Please design the lid of a robot's right wheel gearbox, 20,000 a year. Datum: the axle; u forward, v up, w outboard from the case's inner face.

The greased case's rim, at w 13, has radius 17.6 at the axle and 14.9 along to the motor, u 48.55. Pilot bores of 1.8 lie at (60.8, 0), (26.05, -13) and (-11.3, 14.7).

Two 2 mm gear pins need their outer ends held:
- u 33.55, tip w 12.6, gear to 8.3.
- u 18.55, tip 14.4, gear to 12.8. A stalled wheel pushes this pin on the lid with 45 N.

The motor's pinion ends at w 6.0, its shaft at 6.5, and the pinion must not creep off. The output gear's face is at 12.7, with a gate mark 0.6 proud at radius 4.7. Gear and axle can slide 0.3 outboard.

A 4 mm peg at (50, 24), tip 14.5, takes a spring's 11.4 N rearward at w 9. Keep within w 16.

Since the lid is the outer bearing for both gear pins, I mould it in glass-filled nylon, PA6-GF30. The plate is 1.5 thick, with three countersunk screws.

The loaded pin sits in a round blind hole and locates the lid. There is no room for a boss inside, so the plate bulges 0.7 outward there. The pin is held over 1.4 mm, and 45 N / (2 x 1.4) = 16 MPa.

The other pin's hole is a slot with 0.4 of travel along the gear line. It takes up errors in pitch, yet holds the pin across the line, where the teeth push. Its boss comes down to 0.2 from the gear.

A third boss ends 0.9 from the motor's pinion and stops it from creeping off. A ring 0.8 deep makes room for the gate mark. At 0.5 it would clear the mark by 0.2 at rest, but the axle can slide 0.3 outboard, and the mark would then rub by 0.1. At 0.8 the mark still has 0.2 when the axle is outboard, and 0.7 of plate is left.

An ear reaches up to hold the peg's outer end. It takes at most 7 N of the spring's pull, some 2 MPa at its root.

CAD program (CadQuery, mm):

```python
"""Right gear lid."""

from math import acos, atan2, cos, degrees, hypot, radians, sin, tan
import cadquery as cq

DRAFT = 0.6
CLEAR = {2: 2.2, 2.2: 2.4, 2.5: 2.7, 2.6: 2.9, 2.9: 3.2, 3: 3.2}
SUNK_HEAD = {2.2: 4.2, 2.6: 5.0}
CASE_DEPTH = 13
CASE_WALL = 1.5
CASE_R = 15
CASE_END_R = 17.7
FINE, COARSE = 0.5, 0.7  # modules
PINION_TEETH = 12
WHEEL_TEETH = 48
LAST_PINION_TEETH = 11
OUTPUT_TEETH = 42
SECOND_U = COARSE * (LAST_PINION_TEETH + OUTPUT_TEETH) / 2
FIRST_U = SECOND_U + FINE * (PINION_TEETH + WHEEL_TEETH) / 2
MOTOR_U = FIRST_U + FINE * (PINION_TEETH + WHEEL_TEETH) / 2
GEAR_LEVELS = ((2.2, 4.7), (5.1, 8.1), (8.5, 12.7))
GATE_ROOM = 0.8  # relief for the vestige of a turning piece's gate, with the axle's end play
CASE_SCREWS = [(60.8, 0), ((FIRST_U + SECOND_U) / 2, -13), (-11.3, 14.7)]
HORN = (50, 24)
HORN_PEG_D = 4


def polar(r, angle, centre=(0, 0)):
    return centre[0] + r * cos(radians(angle)), centre[1] + r * sin(radians(angle))


def link(plane, a, ra, b, rb):
    """Two circles and their outer tangents."""
    way, spread = degrees(atan2(b[1] - a[1], b[0] - a[0])), degrees(acos((ra - rb) / hypot(b[0] - a[0], b[1] - a[1])))
    return (
        plane.moveTo(*polar(ra, way + spread, a))
        .threePointArc(polar(ra, way + 180, a), polar(ra, way - spread, a))
        .lineTo(*polar(rb, way - spread, b))
        .threePointArc(polar(rb, way, b), polar(rb, way + spread, b))
        .close()
    )


def level(z):
    return cq.Workplane("XY", origin=(0, 0, z))


GEAR_PINS, GEAR_PIN_ENDS, GEAR_PIN_L = [(FIRST_U, 0), (SECOND_U, 0)], (0.6, 2.4), 12  # a light push fit; blind holes in case and lid shut each pin in
LID_BORE, LID_SLOT = 2.05, 0.4  # the second gear's pin locates the lid, and the first gear's has this travel along the train


def case_plate(less=0.0):
    width = 2 * (CASE_R - less)
    end = level(CASE_DEPTH).circle(CASE_END_R - less).extrude(CASE_WALL)
    train = level(CASE_DEPTH).center(MOTOR_U / 2, 0).slot2D(MOTOR_U + width, width).extrude(CASE_WALL)
    return end.union(train)


def horn():
    return link(level(CASE_DEPTH), (MOTOR_U, 7), 7.5, HORN, 3.8).extrude(CASE_WALL)


def make_right_gear_lid():
    top = CASE_DEPTH + CASE_WALL
    boss_z = GEAR_LEVELS[1][1] + 0.4
    lid = (
        case_plate(0.15)
        .union(level(CASE_DEPTH).pushPoints(CASE_SCREWS[1:]).circle(5.6 / 2).extrude(CASE_WALL))
        .union(horn())
        .union(level(boss_z).center(*GEAR_PINS[0]).circle(4.4 / 2).extrude(CASE_DEPTH - boss_z, taper=-DRAFT))
        .union(level(top).center(*GEAR_PINS[1]).circle(4.4 / 2).extrude(0.7))
        .union(level(6.9).center(MOTOR_U, 0).circle(3.4 / 2).extrude(CASE_DEPTH - 6.9, taper=-DRAFT))  # keeps the pinion on its shaft
    )

    slot = level(0).center(*GEAR_PINS[0]).slot2D(LID_BORE + LID_SLOT, LID_BORE).extrude(GEAR_PIN_ENDS[0] + GEAR_PIN_L + 0.1)
    bore = level(0).center(*GEAR_PINS[1]).circle(LID_BORE / 2).extrude(GEAR_PIN_ENDS[1] + GEAR_PIN_L + 0.1)
    lid = lid.cut(slot).cut(bore)

    # over the output gear's hub
    lean = GATE_ROOM * tan(radians(30))
    relief = (
        cq.Workplane("XZ")
        .polyline([
            (6.4 / 2, CASE_DEPTH),
            (12.4 / 2, CASE_DEPTH),
            (12.4 / 2 - lean, CASE_DEPTH + GATE_ROOM),
            (6.4 / 2 + lean, CASE_DEPTH + GATE_ROOM),
        ])
        .close()
        .revolve(360, (0, 0), (0, 1))
    )
    lid = lid.cut(relief)

    lid = lid.copyWorkplane(level(top)).pushPoints([HORN]).hole(HORN_PEG_D + 0.2)
    return lid.copyWorkplane(level(top)).pushPoints(CASE_SCREWS).cskHole(CLEAR[2.2], SUNK_HEAD[2.2], 90)


result = make_right_gear_lid()
```
